Forty spindle shafts a year carry the overhung rotor of a wafer dryer at 2,800 rpm, driven with up to 7.1 N m, next to a seal that may leak deionised water. Measured back from the hub's rear face, a pressed seal sleeve sits at 1.5 to 16 mm, two 40 × 80 × 18 mm ball bearings are centred at 25 and 105 mm, an M40 × 1.5 nut follows, a 19 mm stop cam with a 6 mm key takes 126 to 145 mm, and a 19 mm clamp coupling begins there, with the motor's shaft end at 171 mm. Ahead of that face the hub has a 1:10 taper from 39.8 mm, 53 mm deep, with a 10 × 8 × 32 mm key and an M8 draw bolt; an empty rotor pulls with 3.1 kN, 205 mm ahead of the front bearing.

An empty start is the worst case. It bends the shaft at the front bearing with 3.1 kN × 0.205 m = 640 N m, which is 102 MPa in 40 mm of steel. That is safe in 316L, which also stands a leaking seal.

The hub sits on a 1:10 taper, since a taper has no play and still comes apart. The nose ends 4 mm short of the hub's depth, so the M8 bolt pulls the taper tight before anything bottoms.

Both bearings seat on 40.01 mm, a light press, against a 48 mm collar. The collar is 62 mm long and so sets the bearings 80 mm apart.

The tail is 18.98 mm and slides into cam and coupling. Under the cam's keyway 15.5 mm remain, and 7.1 N m makes only 10 MPa there. Both keyways lie in one line, so the cam's notch agrees with the rotor's upright position.

The shaft is turned from both ends. Taper, tail and bearing seats are then ground in one holding, so that they share one axis.

The model, in build123d:

```python
"""Shaft. z = 0 is the hub's rear face. The draw bolt pulls the hub tight on the tapered nose, and the key sets it in line with the stop cam."""

from build123d import *

ROTOR_Z = -268
ROTOR_T = 8
DRIVE_T = 14
HUB_L = 53
HUB_SINK = 2
DRAW_TAP = 20
KEY_AT = 24
BEARING_AT = -16
NOSE_D = 39.8  # at the hub's rear face
NOSE_TAPER = 10  # 1 in 10 on the diameter
NOSE_L = 49
SLIP_PLAY = 0.02
KEY = (10, 8, 32, 5)  # DIN 6885: width, height, length, depth in the shaft
BEARING = (40, 80, 18)  # two 6208
BEARING_FIT = 0.01  # k5
BEARING_SPAN = 80
WAVE_H = 4  # as fitted
COLLAR_D = 48
TAIL_D = 19
NUT_THREAD_L = 12
RELIEF = (37.7, 3)  # DIN 76
BELL_L = 85
REGISTER = 3
MOTOR_SHAFT = 35
CAM_T = 8
CAM_HUB = (30, 11)
CAM_KEY = (6, 6, 14, 3.5)  # DIN 6885
DRIVE_Z = ROTOR_Z - ROTOR_T
SHOULDER_Z = DRIVE_Z - DRIVE_T + HUB_SINK - HUB_L  # the hub's rear face
KEY_D, TIP_D, HUB_END_D = (NOSE_D - z / NOSE_TAPER for z in (KEY_AT, NOSE_L, HUB_L))
TAPER_START = (NOSE_D - BEARING[0] - BEARING_FIT) * NOSE_TAPER
BEARING_ZS = (SHOULDER_Z + BEARING_AT - BEARING[2], SHOULDER_Z + BEARING_AT - BEARING[2] - BEARING_SPAN)
COLLAR_ZS = (BEARING_ZS[0] - SHOULDER_Z, BEARING_ZS[1] + BEARING[2] - SHOULDER_Z)  # on the shaft
RELIEF_Z, THREAD_END_Z = COLLAR_ZS[1] - BEARING[2] - 1, COLLAR_ZS[1] - BEARING[2] - NUT_THREAD_L
BELL_Z = BEARING_ZS[1] - WAVE_H - REGISTER
CAM_Z = SHOULDER_Z + THREAD_END_Z - CAM_HUB[1] - CAM_T / 2
MOTOR_Z = BELL_Z - BELL_L
COUPLING_Z = MOTOR_Z + MOTOR_SHAFT + 2
PITCH = {3: 0.5, 4: 0.7, 5: 0.8, 6: 1, 8: 1.25, 10: 1.5, 12: 1.75}
CORE = {3: 2.5, 4: 3.3, 5: 4.2, 6: 5, 8: 6.8, 10: 8.5, 12: 10.2}
PX = (1, 0, 0)
NX = (-1, 0, 0)
PY = (0, 1, 0)
NY = (0, -1, 0)
PZ = (0, 0, 1)
CUT = Mode.SUBTRACT


def at(x, y, z=0, way=PZ):
    """A place whose z points along way; on an upright face its y points up."""
    return Location(Plane((x, y, z), x_dir={PX: PY, NX: NY, PY: NX}.get(way, PX), z_dir=way))


KEY_SEAT = at(0, KEY_D / 2 - KEY[3], KEY_AT, PY)
CAM_KEY_SEAT = at(0, TAIL_D / 2 - CAM_KEY[3], CAM_Z + CAM_HUB[1] / 2 - SHOULDER_Z, PY)


def turned(*profile, mode=Mode.ADD):
    """A profile of (diameter, z), revolved about z."""
    with BuildSketch(Plane.XZ) as half:
        Polygon(*[(d / 2, z) for d, z in profile], align=None)
    revolve(half.sketch, Axis.Z, mode=mode)


def drill(places, d, depth):
    with Locations(*places):
        Cylinder(d / 2, depth, align=(Align.CENTER, Align.CENTER, Align.MAX), mode=CUT)


def tap(places, m, depth):
    """Blind tapped holes."""
    drill(places, m, depth)
    drill(places, CORE[m], depth + 1.5 * PITCH[m])


def key_shape(place, key, mode=Mode.ADD):
    with BuildSketch(Plane(place)) as outline:
        SlotOverall(key[2], key[0], rotation=90)
    extrude(outline.sketch, key[1], mode=mode)


seat, tail, end = BEARING[0] + BEARING_FIT, TAIL_D - SLIP_PLAY, COUPLING_Z + 2 - SHOULDER_Z
(front, rear), relief, thread = COLLAR_ZS, RELIEF_Z, THREAD_END_Z
with BuildPart() as part:
    turned((0, NOSE_L), (TIP_D - 2, NOSE_L), (TIP_D + 1 / NOSE_TAPER, NOSE_L - 1), (seat, TAPER_START), (seat, front), (COLLAR_D, front), (COLLAR_D, rear), (seat, rear),
           (seat, relief + RELIEF[1]), (RELIEF[0], relief + RELIEF[1]), (RELIEF[0], relief), (BEARING[0], relief), (BEARING[0], thread + 1), (BEARING[0] - 2, thread),
           (tail, thread), (tail, end + 1), (tail - 2, end), (0, end))
    key_shape(KEY_SEAT, KEY, CUT)
    key_shape(CAM_KEY_SEAT, CAM_KEY, CUT)
    tap([at(0, 0, NOSE_L)], 8, DRAW_TAP)

result = part.part
```
